An encoder's first signal is picked up by this part from a turning disc and led to the circuit board. Take the board's top and the disc's axis as datum. The disc's flat underside is at 3.3 mm; 20 metal fins, 0.5 mm wide, pass there between 3.7 and 4.65 mm radius, with plastic between them and an unbroken metal ring further in. Contact is wanted on a radial line at 4.25 mm radius, 29.25° from the x axis, with 0.15 to 0.2 N. The part is held in a plastic floor with its top at 2.8 mm, in a round room of 9.7 mm diameter, and leaves through the wall, whose outer face is at x = -5.8. A window 0.9 mm wide goes right through the floor, from (-0.46, 4.46) to 0.7 mm past the contact point, so that a spring can move there. It is soldered in a 1.0 mm hole at (-7.5, 2.5) in a 1.6 mm board. The current is under 1 mA, and 600,000 fins pass in its life. 100,000 are needed yearly, for dry indoor use.

The contact force is small and has to last, so the part is a long spring arm in one piece with its terminal: phosphor bronze, 0.15 mm thick, silver over nickel, from a progressive die.

The arm is 0.6 mm wide and 4.8 mm from root to crest. Bent 0.35 mm above the working position drawn here, it presses with 3EI/L³ x 0.35, about 0.18 N. A 0.14 mm slit, from 2 mm before the crest to the arm's end, makes two fingers, which touch independently.

The arm climbs at only 5°, then turns up at 35° into a short tip, so the rest of it stays off the ring and fins. The crest is rounded at 0.3 mm inside, two thicknesses, and lies along a radius although the arm runs askew. A flat anchor with a 0.6 mm pilot hole sits in the plastic. The terminal bends down, carries a pressed crease that stiffens it, and narrows to 0.8 mm for the board's hole.

The part in CadQuery (millimetres):

```python
"""Wiper A."""

from math import cos, radians, sin, tan
import cadquery as cq

BOARD = 20
BASE_TOP = 4
ROOM_D, ROOM_FLOOR = 9.7, 2.8  # the rotor's room
WINDOW_END = 0.7
PILOT_HOLE = 0.6
PULSES = 20  # one click each
TRACK_Z = 3.3
TERMINAL_X, TERMINAL_PITCH = 7.5, 2.5
TERMINAL_W, PIN_W, PIN_SHOULDER, PIN_TAPER, PIN_END = 1.6, 0.8, 0.6, 0.4, -3.9
WIPER_T, BEND_R = 0.15, 0.3
CREASE_W, CREASE_H, CREASE_TOP, CREASE_END = 0.15, 0.1, 1.8, 0.4
ARM_W, SLIT_W, SLIT_L = 0.6, 0.14, 2  # the arm presses with about 0.18 N, on twin fingers
ARM_SLOPE, TIP_SLOPE, TIP_L = 5, 35, 0.5  # each finger ends in a tip 0.2 high, which keeps the arm off ring and fins
TAIL_SLOPE, TAIL_L, TAIL_OUT = 30, 0.4, 0.45  # the tips' rounded crest lies along a radius
SIGNAL_ANGLE = (3 + 1 / 4) * 360 / PULSES / 2  # the second signal's wiper mirrors this one, with its crest 3 1/4 pulses away
SIGNAL_ARM = (4.25, SIGNAL_ANGLE, 31, 4.8)  # radius, angle, skew, length
WALL_X, ANCHOR_X, ANCHOR_KNEE = 5.5, -4.9, -3.4  # the part inside the wall
SIGNAL_PILOT = (-4.7, 3.3)
WIPER_Z = ROOM_FLOOR - WIPER_T


def bent_strip(points, thickness, radius, width):
    """A strip along a middle line of (x, z) points, with rounded bends."""
    corners = [cq.Vector(x, 0, z) for x, z in points]
    middle = cq.Wire.makePolygon(corners).fillet(radius + thickness / 2)
    start = cq.Plane(origin=corners[0], xDir=(0, 1, 0), normal=corners[1] - corners[0])
    return cq.Workplane(start).rect(width, thickness).sweep(middle)


def terminal():
    """A terminal that leaves the base's wall at the room's floor, and bends down to a solder pin."""
    middle = ROOM_FLOOR - WIPER_T / 2
    leg = bent_strip([(-WALL_X, middle), (-TERMINAL_X, middle), (-TERMINAL_X, PIN_END)], WIPER_T, BEND_R, TERMINAL_W)
    shoulder = (
        cq.Workplane("YZ")
        .polyline([(TERMINAL_W / 2, PIN_SHOULDER), (PIN_W / 2, PIN_SHOULDER - PIN_TAPER),
                   (PIN_W / 2, PIN_END), (TERMINAL_W / 2, PIN_END)])
        .close()
        .extrude(BOARD, both=True)
    )
    return leg.cut(shoulder).cut(shoulder.mirror("XZ"))


def arm_line():
    """Middle line of an arm about its crest: a ramp from the floor to a knee, a steep tip up to the code plate, and a tail."""
    ramp, rise, fall, floor = radians(ARM_SLOPE), radians(TIP_SLOPE), radians(TAIL_SLOPE), WIPER_Z + WIPER_T / 2
    out = (BEND_R + WIPER_T / 2) / cos((fall + rise) / 2)
    x, z = out * sin((fall - rise) / 2), TRACK_Z - WIPER_T - BEND_R + out * cos((fall - rise) / 2)
    knee_x, knee_z = x - TIP_L * cos(rise), z - TIP_L * sin(rise)
    return [(-WALL_X, floor), (knee_x - (knee_z - floor) / tan(ramp), floor), (knee_x, knee_z), (x, z),
            (x + TAIL_L * cos(fall), z - TAIL_L * sin(fall))]


def make_arm():
    """The arm is shaped about its crest (x along the track, y outward), then put in its place."""
    radius, angle, skew, length = SIGNAL_ARM
    plan = (
        cq.Workplane("XY")
        .center((WINDOW_END - length) / 2, 0)
        .rect(length + WINDOW_END, ARM_W)
        .extrude(BASE_TOP)
        .cut(cq.Workplane("XY").rect(2 * SLIT_L, SLIT_W).extrude(BASE_TOP))
        .rotate((0, 0, 0), (0, 0, 1), skew)
    )
    return (
        bent_strip(arm_line(), WIPER_T, BEND_R, ROOM_D)
        .translate((0, TAIL_OUT - ROOM_D / 2, 0))
        .intersect(plan)
        .translate((0, radius, 0))
        .rotate((0, 0, 0), (0, 0, 1), angle - 90)
    )


def wiper_anchor():
    """The flat part of a wiper that is moulded into wall and floor."""
    radius, angle, skew, length = SIGNAL_ARM
    crest, heading = radians(angle), radians(angle + skew - 90)
    root_x = radius * cos(crest) - length * cos(heading)
    root_y = radius * sin(crest) - length * sin(heading)
    inner, outer = [(root_x - way * ARM_W / 2 * sin(heading), root_y + way * ARM_W / 2 * cos(heading)) for way in (-1, 1)]
    near, far = [TERMINAL_PITCH + way * TERMINAL_W / 2 for way in (-1, 1)]
    corners = [(-WALL_X, near), (ANCHOR_X, near), (ANCHOR_KNEE, inner[1]), inner, outer, (ANCHOR_X, outer[1]), (-WALL_X, far)]
    return (
        cq.Workplane("XY", origin=(0, 0, WIPER_Z))
        .polyline(corners)
        .close()
        .moveTo(*SIGNAL_PILOT)
        .circle(PILOT_HOLE / 2)
        .extrude(WIPER_T)
    )


def crease(x):
    """A form of 45 degree walls, raised from the terminal's face at x."""
    length = CREASE_TOP - CREASE_END
    centre = (x, TERMINAL_PITCH, (CREASE_TOP + CREASE_END) / 2)
    return (
        cq.Workplane(cq.Plane(origin=centre, xDir=(0, 0, 1), normal=(1, 0, 0)))
        .rect(length + 2 * CREASE_H, CREASE_W + 2 * CREASE_H)
        .workplane(offset=CREASE_H)
        .rect(length, CREASE_W)
        .loft()
    )


def make_wiper():
    return (
        wiper_anchor()
        .union(make_arm())
        .union(terminal().translate((0, TERMINAL_PITCH, 0)))
        .union(crease(-TERMINAL_X + WIPER_T / 2))
        .cut(crease(-TERMINAL_X - WIPER_T / 2))
    )


result = make_wiper()
```
